Two equal shells enclose a robot's round lamp column, one on each side.

- Datum: column axis; z = 0 at the foot plate's rim threads.
- Foot and head plates have a radius of 169 mm. M4 threads in their rims at ±12° from the shell's middle, z = 0 and 733. The upper ones take shoulder screws: shoulder 5 × 3.3 mm, head 13 mm.
- A ring below ends at z = −15.
- Flat panels stand 124 mm in front of and behind the axis, reaching a radius of 163.5. An arched top cover springs from them at z = 738, radius 166 for 30°, then 98. The shell must frame both.
- Lamp window: 136 × 552 mm, centred at z = 397. Person sensor with M20 neck at z = 700.
- Fitted at 20 °C, carried at −10 to 50 °C on an aluminium frame.
- 2,400 a year.

Growth decides the fixing. Over 733 mm and 30 K, ABS moves about 1.5 mm more than aluminium. The lower holes are 4.5 mm and locate the shell. The upper ones are 9 mm round a 5 mm shoulder, which gives 2 mm each way, and the 13 mm head still covers the hole at full travel. The 3.3 mm shoulder leaves a 3 mm wall free to slide.

I vacuum form the shell from ABS V0, then rout, drill and paint it. Its outer radius is 172 mm, so it lies on both plates.

The free edges would be floppy as plain sheet. I roll them inward on a 7 mm radius to 164 mm, which stiffens them and frames the panels. The routed edge still shows: it faces outward at the border's foot, 3 mm proud of the panel, and is painted over. The upper ends narrow into horns that follow the top cover's arch.

Both shells come from one mould, with a 0.6 mm seam between them.

The model, in FreeCAD:

```python
"""Column shell. Here z = 0 is the floor; the foot plate's rim threads, the brief's z = 0, lie at z = 410."""

import math
import FreeCAD as App
import Part
from FreeCAD import Vector

WALL = 3
DRAFT = 3
SEAM = 0.6
COLUMN_R, COLUMN_LOW = 172, 396
BORDER_R, LIP_R = 7, 164  # a shell's border rolls in to this radius
SHELL_Y, SHELL_SWEEP_Z, SHELL_SWEEP_R = 131.5, 525, 44  # its outline on the seam's plane
HORN_Z, HORN_R1, HORN_R2 = 1151, 173.5, 105.5
SHELL_TRIM = (4.5, 42, 1148)  # the routed line at the border's foot: inset, sweep's radius, horn's height
ARCH_ANGLE = 30
SIDE_WINDOW, SIDE_WINDOW_Z, SIDE_WINDOW_R = (136, 552), 807, 14
SHELL_SCREW_ANGLE, FLOAT_HOLE = 12, 9  # the upper holes let the ABS grow 2 mm (40 K) on their shoulder screws
DOME_HOLE = 20.5
SIDE_DOME_Z = 1110
HEIGHT = 1320
DISC_T, FOOT_LOW, HEAD_LOW = 8, 406, 1139
CLEAR = {3: 3.4, 4: 4.5, 5: 5.5, 6: 6.6}
X = Vector(1, 0, 0)
Z = Vector(0, 0, 1)


def polar(r, degrees):
    return r * math.cos(math.radians(degrees)), r * math.sin(math.radians(degrees))


SHELL_ANGLES = [s * SHELL_SCREW_ANGLE for s in (-1, 1)]
SHELL_SCREW_Z = (FOOT_LOW + DISC_T / 2, HEAD_LOW + DISC_T / 2)


def column(r):
    """A full round with its seam line at -x, away from the shell."""
    return Part.makeCylinder(r, HEIGHT).rotated(Vector(), Z, 180)


def bored(d, depth, r, angle, z):
    """A radial drill that reaches depth to each side of radius r."""
    return Part.makeCylinder(d / 2, 2 * depth, Vector(*polar(r - depth, angle), z), Vector(*polar(1, angle), 0))


def arch(y, z, r1, r2):
    """Half of an arch that springs upright from (y, z): its knee, and the centre of its crown."""
    knee = Vector(0, y - r1, z) + Vector(0, *polar(r1, ARCH_ANGLE))
    return knee, knee - Vector(0, *polar(r2, ARCH_ANGLE))


def flip(p):
    return Vector(p.x, -p.y, p.z)


def shell_outline(inset, r, horn_z):
    """A white shell from the side, in (y, z): the sweep of radius r at its foot, the flank and the horn."""
    y, r1, r2, low = SHELL_Y - inset, HORN_R1 - inset, HORN_R2 - inset, COLUMN_LOW - 30 - inset
    knee, crown = arch(y, horn_z, r1, r2)
    foot, tip, wide = Vector(0, y + r, SHELL_SWEEP_Z - r), crown + Z * r2, COLUMN_R + 24
    flank_low, flank_high = Vector(0, y, SHELL_SWEEP_Z), Vector(0, y, horn_z)
    right = [
        (foot, Vector(0, y + r, SHELL_SWEEP_Z) + Vector(0, *polar(r, 225)), flank_low),
        (flank_low, flank_high),
        (flank_high, Vector(0, y - r1, horn_z) + Vector(0, *polar(r1, ARCH_ANGLE / 2)), knee),
        (knee, crown + Vector(0, *polar(r2, (ARCH_ANGLE + 90) / 2)), tip),
    ]
    left = [tuple(flip(p) for p in reversed(s)) for s in reversed(right)]
    base = [
        flip(foot),
        Vector(0, -wide, foot.z),
        Vector(0, -wide, low),
        Vector(0, wide, low),
        Vector(0, wide, foot.z),
        foot,
    ]
    segments = right + [(tip, flip(tip))] + left + list(zip(base, base[1:]))
    return Part.Wire([Part.Arc(*s).toShape() if len(s) == 3 else Part.makeLine(*s) for s in segments])


def shell_body(inset):
    """A half round that narrows to the shell's outline with draft, its border rolled."""
    length = COLUMN_R + 10
    narrowing = length * math.tan(math.radians(DRAFT))
    near = shell_outline(inset, SHELL_SWEEP_R + inset, HORN_Z)
    far = shell_outline(inset + narrowing, SHELL_SWEEP_R + inset + narrowing, HORN_Z).translated(X * length)
    body = column(COLUMN_R - inset).common(Part.makeLoft([near, far], True, True))
    skin = max((f for f in body.Faces if isinstance(f.Surface, Part.Cylinder)), key=lambda f: f.Area)
    border = [e for e in skin.Edges if e.CenterOfMass.z > COLUMN_LOW and e.CenterOfMass.x > 1]
    return body.makeFillet(BORDER_R - inset, border)


def shell_windows():
    length = COLUMN_R + 10
    width, height = SIDE_WINDOW
    window = Part.makeBox(length, width, height, Vector(0, -width / 2, SIDE_WINDOW_Z - height / 2))
    corners = [e for e in window.Edges if e.BoundBox.XLength > length / 2 and e.BoundBox.YLength < 1 and e.BoundBox.ZLength < 1]
    window = window.makeFillet(SIDE_WINDOW_R, corners)
    dome = Part.makeCylinder(DOME_HOLE / 2, length, Vector(0, 0, SIDE_DOME_Z), X)
    return [window, dome]


shell = column(LIP_R + WALL).common(Part.Face(shell_outline(*SHELL_TRIM)).extrude(X * COLUMN_R))
shell = shell.fuse(shell_body(0))
shell = shell.cut(shell_body(WALL))
shell = shell.cut(column(LIP_R))
shell = shell.common(Part.makeBox(COLUMN_R + 10, 2 * COLUMN_R + 20, HEIGHT, Vector(SEAM / 2, -COLUMN_R - 10, COLUMN_LOW)))
for window in shell_windows():
    shell = shell.cut(window)
for d, r, z in zip((CLEAR[4], FLOAT_HOLE), (COLUMN_R, COLUMN_R - WALL), SHELL_SCREW_Z):
    for a in SHELL_ANGLES:
        shell = shell.cut(bored(d, 2 * WALL, r, a, z))

result = shell.removeSplitter()
Part.show(result)
```
